A crossed-roller bearing carries a robot's forearm in its elbow casing, and its outer ring has to be held in the seat.

- Bearing: 115 mm outside. The outer ring is 107 mm inside; the inner ring, 98 mm outside, turns. The bearing's rear face stands 0.2 mm out of the casing.
- Casing face: flat, inside a recess 137 mm across and 15 deep, with eight M5 threads on a 125 mm circle.
- A gear hub 100 mm across turns through the middle. The gear itself, 124 mm across, begins 19 mm behind the bearing's face.
- The forearm tips the bearing with up to 612 N m.
- It works in gear oil. One per robot, 1,500 robots a year.

The part is a flat clamp ring, turned from C45 tube, drilled and blackened.

Its bore is 107 mm, the same as the outer ring's. It thus covers the 4 mm of ring that there is, keeps off the turning inner ring, and passes the gear's hub with 3.5 mm to spare. Its outside is 135 mm, which leaves 1 mm in the recess and seats the whole of each 8.5 mm screw head.

The bearing stands 0.2 mm proud, so the screws press the ring on the bearing first and not on the casing. A tipping moment of 612 N m pushes on one half of the ring with 2 × 612 / (π × 0.0555) = 7 kN, of which the worst-placed screw carries under 3 kN. The ring is 6 mm thick. With the 5 mm screw heads it takes 11 of the 19 mm in front of the gear.

CAD program (build123d, mm):

```python
"""J4 bearing ring. z runs forward along the forearm's axis: the bearing's rear face lies at z = 151, and the ring behind it, from 145."""

import math
from collections import namedtuple
from build123d import *

LEAD_IN, FLARE = 0.5, math.tan(math.radians(30))
CLEAR = {2.5: 2.7, 3: 3.4, 4: 4.5, 5: 5.5, 6: 6.6, 8: 9, 10: 11, 16: 18}
PILOT_GROOVE_WIDTH = 2
PILOT_GROOVE_DEPTH = 1.2
J4_BEARING_X = 151
J4_RING_PCD, J4_RING_D, J4_RING = 125, 135, 6
FRONT, BACK, LEFT, RIGHT, UP, DOWN = (Vector(v) for v in [(1, 0, 0), (-1, 0, 0), (0, 1, 0), (0, -1, 0), (0, 0, 1), (0, 0, -1)])


def at_z(z):
    return Plane.XY.offset(z)


def spot(point, way, across=None):
    """A frame at the point whose z runs that way."""
    way = Vector(way)
    across = across or (LEFT if abs(way.X) > 0.9 else FRONT - way * way.X)
    return Location(Plane(point, across, way))


def spaced(count, first=0):
    return [first + k * 360 / count for k in range(count)]


def polar(r, angle):
    return r * math.cos(math.radians(angle)), r * math.sin(math.radians(angle))


def circle_of(d, angles, centre=(0, 0)):
    return [(centre[0] + u, centre[1] + v) for u, v in (polar(d / 2, a) for a in angles)]


def on(plane, *pairs):
    """Sketch points as points of the piece."""
    return [plane.from_local_coords(p) for p in pairs]


def outline(corners, inset=0):
    """A sketch through corners (u, v, radius), drawn in by the inset."""
    points = [Vector(u, v) for u, v, _ in corners]
    sense = math.copysign(1, sum(a.cross(b).Z for a, b in zip(points, points[1:] + points[:1])))
    arcs = []
    for before, point, after, (*_, r) in zip(points[-1:] + points, points, points[1:] + points[:1], corners):
        a, b = (before - point).normalized(), (after - point).normalized()
        half, middle, convex = math.radians(a.get_angle(b)) / 2, (a + b).normalized(), math.copysign(1, b.cross(a).Z * sense)
        point += middle * (convex * inset / math.sin(half))
        r = r and max(r - convex * inset, 0.5)
        arcs.append((point + a * (r / math.tan(half)), point + middle * (r / math.sin(half) - r), point + b * (r / math.tan(half))))
    return joined(arcs)


def joined(arcs):
    edges = []
    for arc, following in zip(arcs, arcs[1:] + arcs[:1]):
        if (arc[2] - arc[0]).length > 1e-6:
            edges.append(Edge.make_three_point_arc(*arc))
        edges.append(Edge.make_line(arc[2], following[0]))
    return Face(Wire(edges))


def disc(d, centre=(0, 0)):
    return Face(Wire.make_circle(d / 2, Plane((*centre, 0))))


def half_section(points):
    """The (r, z) sketch of a round piece."""
    return Face(Wire.make_polygon([(r, 0, z) for r, z in points]))


def pad(at, sketch, start, end, mode=Mode.ADD):
    way = at(end).origin - at(start).origin
    extrude(at(start) * sketch, way.length, way.normalized(), mode=mode)


Bore = namedtuple("Bore", "kind name points way d depth pitch", defaults=[0])
Flat = namedtuple("Flat", "name plane way corners rise")


def drilled(name, points, way, d, depth):
    return Bore("drill", name, points, way, d, depth)


def drill_point(r):
    return r * math.tan(math.radians(20))


def bore_profile(cut):
    r, depth = cut.d / 2, cut.depth
    if cut.kind in ("tap", "ream"):
        core, deep = (r - cut.pitch / 2, depth + 2 * cut.pitch) if cut.pitch else (r - 0.1, depth + 1)
        return [(0, 0), (r, 0), (r, -depth), (core, -depth), (core, -deep), (0, -deep - drill_point(core))]
    if cut.kind == "flare":
        return [(0, 0), (r + depth * FLARE, 0), (r - FLARE, -depth - 1), (0, -depth - 1)]
    if cut.kind == "seat":
        return [(0, 0), (r + LEAD_IN, 0), (r, -LEAD_IN), (r, -depth), (0, -depth)]
    return [(0, 0), (r, 0), (r, -depth), (0, -depth - (drill_point(r) if cut.kind == "drill" else 0))]


def machine(cuts):
    """Takes the milled faces, then the bores, out of the part in hand."""
    for cut in cuts:
        if isinstance(cut, Flat):
            extrude(cut.plane * outline(cut.corners), cut.rise, cut.way, mode=Mode.SUBTRACT)
    for kinds in (("seat", "room"), ("sink", "thread", "flare"), ("drill", "ream", "tap", "tap through")):
        tools = [spot(point, cut.way) * Solid.revolve(half_section(bore_profile(cut)), 360, Axis.Z)
                 for cut in cuts if isinstance(cut, Bore) and cut.kind in kinds for point in cut.points]
        if tools:
            add(tools, mode=Mode.SUBTRACT)


Round = namedtuple("Round", "start outside inside cuts chamfer groove", defaults=[(), (), LEAD_IN, None])


def stepped(start, steps, side, chamfer):
    """One flank of a turned piece as (r, z), each proud corner chamfered; side is 1 outside, -1 inside."""
    points = []
    for k, (d, end) in enumerate(steps):
        ends = []
        for other in (k - 1, k + 1):
            drop = side * (d - steps[other][0]) / 2 if 0 <= other < len(steps) else chamfer
            ends.append(0 if drop <= 0 or not d or not chamfer else drop if drop < chamfer + 0.4 else chamfer)
        first, last = (size and max(size, chamfer) for size in ends)
        points += [(d / 2 - side * ends[0], start), (d / 2, start + first), (d / 2, end - last), (d / 2 - side * ends[1], end)]
        start = end
    return [p for p, before in zip(points, [(-1, 0)] + points) if math.dist(p, before) > 1e-6]


def flanks(shape):
    inside = shape.inside or [(0, shape.outside[-1][1])]
    return stepped(shape.start, shape.outside, 1, shape.chamfer), stepped(shape.start, inside, -1, shape.chamfer)


def turn(shape):
    outside, inside = flanks(shape)
    revolve(half_section(outside + inside[::-1]), Axis.Z)
    if shape.groove:
        d, z = shape.groove
        pad(at_z, disc(d + 1) - disc(d - 2 * PILOT_GROOVE_DEPTH), z - PILOT_GROOVE_WIDTH / 2, z + PILOT_GROOVE_WIDTH / 2, Mode.SUBTRACT)


J4_RING_SCREWS = circle_of(J4_RING_PCD, spaced(8))


def through_holes(points, screw, start, end):
    return drilled("screw holes", on(at_z(end), *points), UP, CLEAR[screw], end - start)


J4_BEARING_RING = Round(J4_BEARING_X - J4_RING, [(J4_RING_D, J4_BEARING_X)], [(107, J4_BEARING_X)],
                        [through_holes(J4_RING_SCREWS, 5, J4_BEARING_X - J4_RING, J4_BEARING_X)])
shape = J4_BEARING_RING

with BuildPart() as piece:
    turn(shape)
    machine(shape.cuts)

result = piece.part
```
